- Leads static charge from the loose floor plate of a balance's chamber to the earthed steel cover below it.
- Datum: fixing point on the cover's top face; y toward the contact, z up, in mm.
- Cover: 1 mm steel sheet with a 2.3 hole at the datum.
- Floor plate: stainless, underside at z = 12.7, weight 1.7 N, lying loose. Users lift it out and lay it back.
- Between them is a plastic deck, underside at z = 4. Its only passage is a round one, 8 across at its narrowest, centred at y = 32 and reaching up to z = 11.5.
- Contact force 0.2 to 0.5 N, so that the plate is never lifted.
- Spilt water or ethanol may reach it.
- 4,000 a year, without a hardened press tool.

The spring has only 4 mm of height under the deck but must reach 12.7 mm. So it is a low leaf with an upright finger. The leaf runs from the screw at a rise of 6 degrees; at y = 32 the finger turns up through the passage and touches the plate with its end.

Phosphor bronze conducts, springs and resists damp. The strip is 0.3 mm thick and 5 mm wide, which leaves 1.5 mm on each side in the passage. Over a free length of 26 mm, 0.3 N bends it by 0.3 × 26³ / (3 × 110,000 × 0.01125) = 1.4 mm. The leaf is therefore bent up by about that much more than it sits. With a rise of 3 degrees and the same finger, its end would only just reach the plate and press with 0 N instead of 0.2 to 0.5 N. So the first bend is 6 degrees, which lifts the end by 26 × (tan 6° − tan 3°) = 1.4 mm. The free end stands at z = 14.1, and the program draws the spring in this free shape. Pressed down, the finger leans by about 5 degrees, which moves its end 0.9 mm away from the screw; it still clears the passage by 1.3 mm. 0.3 N is well below the plate's 1.7 N.

The fixing end widens to an 8 mm square with a 3.2 mm hole, for a 2.9 mm tapping screw into the cover. Laser cutting and two bends of 0.6 mm inner radius, twice the thickness, need no special tool.

CAD program (CadQuery, mm):

```python
"""Earth spring. From the cell cover to the floor plate; its origin is at its screw.

Drawn free, as it is made; the plate presses its end down.
"""

from math import cos, radians, sin, tan
import cadquery as cq

EARTH_AT = (-30, -8)
EARTH_SCREW = (-30, -40)
PLATE_Z = 82.7
COVER_TOP = 70
EARTH_T = 0.3
EARTH_W = 5
EARTH_RISE = 6
EARTH_PRESS = 1.4  # the free end stands this much above the plate's underside, for 0.3 N


def on_bend(centre, r, angle):
    """Point of a bend, at the angle turned from its lowest point."""
    a = radians(angle)
    return centre[0] + r * sin(a), centre[1] - r * cos(a)


t, reach = EARTH_T, EARTH_AT[1] - EARTH_SCREW[1]
rise = radians(EARTH_RISE)
knee = t / 2 + (reach - 6) * tan(rise)
top = PLATE_Z - COVER_TOP + EARTH_PRESS

# Bend radii: inside, middle and outside of the sheet
inner, middle, outer = 2 * t, 2.5 * t, 3 * t
heel = (6 - middle * tan(rise / 2), t / 2 + middle)
toe = (reach - middle, knee + middle * (1 / cos(rise) - tan(rise)))
half_turn = (EARTH_RISE + 90) / 2

leaf = (
    cq.Workplane("YZ")
    .moveTo(-4, 0)
    .lineTo(*on_bend(heel, outer, 0))
    .threePointArc(on_bend(heel, outer, EARTH_RISE / 2), on_bend(heel, outer, EARTH_RISE))
    .lineTo(*on_bend(toe, outer, EARTH_RISE))
    .threePointArc(on_bend(toe, outer, half_turn), on_bend(toe, outer, 90))
    .lineTo(reach + t / 2, top)
    .lineTo(reach - t / 2, top)
    .lineTo(*on_bend(toe, inner, 90))
    .threePointArc(on_bend(toe, inner, half_turn), on_bend(toe, inner, EARTH_RISE))
    .lineTo(*on_bend(heel, inner, EARTH_RISE))
    .threePointArc(on_bend(heel, inner, EARTH_RISE / 2), on_bend(heel, inner, 0))
    .lineTo(-4, t)
    .close()
    .extrude(EARTH_W / 2, both=True)
)

pad = cq.Workplane("XY").rect(8, 8).extrude(t).edges("|Z").fillet(1)
screw_hole = cq.Workplane("XY").circle(3.2 / 2).extrude(t)

result = leaf.union(pad).cut(screw_hole)
```
